Please design the pad on which a sheet-metal cutting machine stands. The machine weighs 2000 kg and carries up to 800 kg of steel. It has eight feet, but on a poor floor four may take everything, so count on 6.9 kN for each.

An M24 threaded stud comes down from the machine's foot plate, whose underside is 82 mm above the floor. A 12 mm thick lock nut sits under that plate. A second nut, 21.5 mm thick and 36 mm across flats, locks the stud to your pad. Leave at least 10 mm between the two nuts for levelling. The stud's end must stay clear of the floor. The floor is workshop concrete, with oil and metal dust about. We need 2400 a year.

The pad has to spread 6.9 kN over concrete and hold an M24 stud firmly. I make it 120 mm across: with the bore taken out that leaves 10,860 mm², so the floor sees 0.64 MPa.

Height is what the levelling range limits. Of the 82 mm, the two nuts take 33.5. A pad 32 high leaves 16.5 mm between them, more than the 10 asked. The M24 thread runs right through. With the stud's end stopped 4 mm above the floor, 28 mm of thread is engaged, more than the stud's diameter.

The full width is only needed at the floor, so the outside steps in: 120 up to 13 mm, 104 up to 24, and 76 at the top, which still seats the 36 mm nut. Each step has a 3 mm chamfer round its top, so the edges that a hand meets aren't sharp. All of it is round, so it is turned from a sawn slug of C45 in two set-ups, and blackened.

The part in FreeCAD (millimetres):

```python
"""Foot pad."""

import FreeCAD as App
import Part
from FreeCAD import Vector

STUD = 24
PAD_STEPS = [(120, 13), (104, 24), (76, 32)]  # diameter, top
PAD_H = PAD_STEPS[-1][1]


def outline(points):
    corners = [Vector(r, 0, z) for r, z in points]
    return Part.Face(Part.makePolygon(corners + corners[:1]))


def turned(profile):
    """Revolves (radius, z) corners about z."""
    return outline(profile).revolve(Vector(0, 0, 0), Vector(0, 0, 1), 360)


def pad_profile():
    """The foot's outside as (radius, z), from the floor up, each step chamfered."""
    points, z = [], 0
    for d, top in PAD_STEPS:
        points += [(d / 2, z), (d / 2, top - 3), (d / 2 - 3, top)]
        z = top
    return points


pad = turned([(STUD / 2, 0), *pad_profile(), (STUD / 2, PAD_H)])

result = pad
Part.show(result)
```
